- Closes the top of a gimbal's pan motor, and is the half of the quick release by which the gimbal hangs from a drone.
- Datum: the motor's joint face, z up.
- Motor: rim 83 mm across, a centring step of 69.8 mm standing 1 mm high, and four M2.5 screws on a 76.5 mm circle.
- Circuit board: 68 mm across, its top at z = 5.2. Leads rise to z = 11 within 29 mm of the axis.
- Aircraft's post: a flat face with a 49.9 mm pilot 3 mm long, and a 3.4 mm hole 28 mm off the axis, in line with the socket's screws, for a dowel.
- Clamping ring: M68 × 1.5 thread, 76 mm outside, reaching 11 mm below the parting face.
- Socket: flange 38 mm, tail 17 mm, seated 9 mm below the parting face, with M2.5 screws at ±15.5 mm.
- Room: parting face at most 30 mm up.
- Load: 8 kg centred 300 mm below, at 1 g in any direction.
- 60 a year, outdoors.

Two jobs share one axis here, so I turn both from one piece of 6061: the board's room from below, thread and pilot bore from above.

The parting face comes out at z = 25.5. That leaves 14 mm above the rim for a ring that reaches down 11 mm, so it clears the screw heads. The M68 × 1.5 thread is 10 mm long, with a relief under it. Inside, a 50 mm bore centres the post, and a 2.5 mm web at its floor carries the socket. The 3 mm dowel sits 7 mm deep in the thick wall.

The board's room is 70 mm wide, then 58.5 mm above, where only leads need space. The weakest place is the 2 mm shelf between neck and outer wall. At 1 g sideways, 23.5 N m puts about 8 N on each millimetre of neck, 4 mm from the wall: some 47 MPa.

CAD program (CadQuery, mm):

```python
"""Pan cap. Closes the pan drive, and is the gimbal's half of the quick release; its web carries the socket.

z = 0 lies 41.5 mm below the motor's joint face.
"""

import cadquery as cq

CLEAR = {2.5: 2.9, 3: 3.4, 4: 4.5}  # clearance holes
PIN_D = 3  # dowel, an ISO 8752 spring pin
LEAD = 0.5  # lead-in of bores and spigots
POST_PCD = 31
RELEASE_THREAD = 68
RELEASE_PILOT = 50
RELEASE_BOSS = 14
RELEASE_DOWEL = 28
DOWEL_SEAT = 7
MATE_TAIL = 17
MATE_ROOM = 9
MATE_WEB = 2.5
MATE_SCREWS = [(POST_PCD / 2, 0), (-POST_PCD / 2, 0)]
DRIVE_FLANGE = 83
DRIVE_PCD = 76.5
CAP_SCREW = 2.5
CAP_Z = 41.5
DRIVE_L = 53
CAP_BORE = 70


def half_section(*corners):
    """Half the section of a turned piece, from corners (diameter, z)."""
    return cq.Workplane("XZ").polyline([(d / 2, z) for d, z in corners]).close()


top, relief = DRIVE_L + RELEASE_BOSS, RELEASE_THREAD - 2.5
web = top - MATE_ROOM

cap = half_section(
    (CAP_BORE, CAP_Z + 0.3), (CAP_BORE + 2 * 0.3, CAP_Z),
    (DRIVE_FLANGE, CAP_Z), (DRIVE_FLANGE, DRIVE_L), (relief, DRIVE_L), (relief, DRIVE_L + 4), (RELEASE_THREAD, DRIVE_L + 4),
    (RELEASE_THREAD, top - 1), (RELEASE_THREAD - 2 * 1, top),
    (RELEASE_PILOT + 2 * LEAD, top), (RELEASE_PILOT, top - LEAD),
    (RELEASE_PILOT, web), (MATE_TAIL + 0.2, web), (MATE_TAIL + 0.2, web - MATE_WEB),
    (relief - 7, web - MATE_WEB), (relief - 7, DRIVE_L - 2), (CAP_BORE, DRIVE_L - 2),
).revolve(360, (0, 0, 0), (0, 1, 0))

cap = (
    cap.copyWorkplane(cq.Workplane("XY", origin=(0, 0, DRIVE_L)))
    .polarArray(DRIVE_PCD / 2, 45, 360, 4)
    .hole(CLEAR[CAP_SCREW], DRIVE_L - CAP_Z)
    .copyWorkplane(cq.Workplane("XY", origin=(0, 0, top)))
    .pushPoints([(RELEASE_DOWEL, 0)])
    .hole(PIN_D, DOWEL_SEAT)
    .copyWorkplane(cq.Workplane("XY", origin=(0, 0, web)))
    .pushPoints(MATE_SCREWS)
    .hole(CAP_SCREW, MATE_WEB)
)

result = cap
```
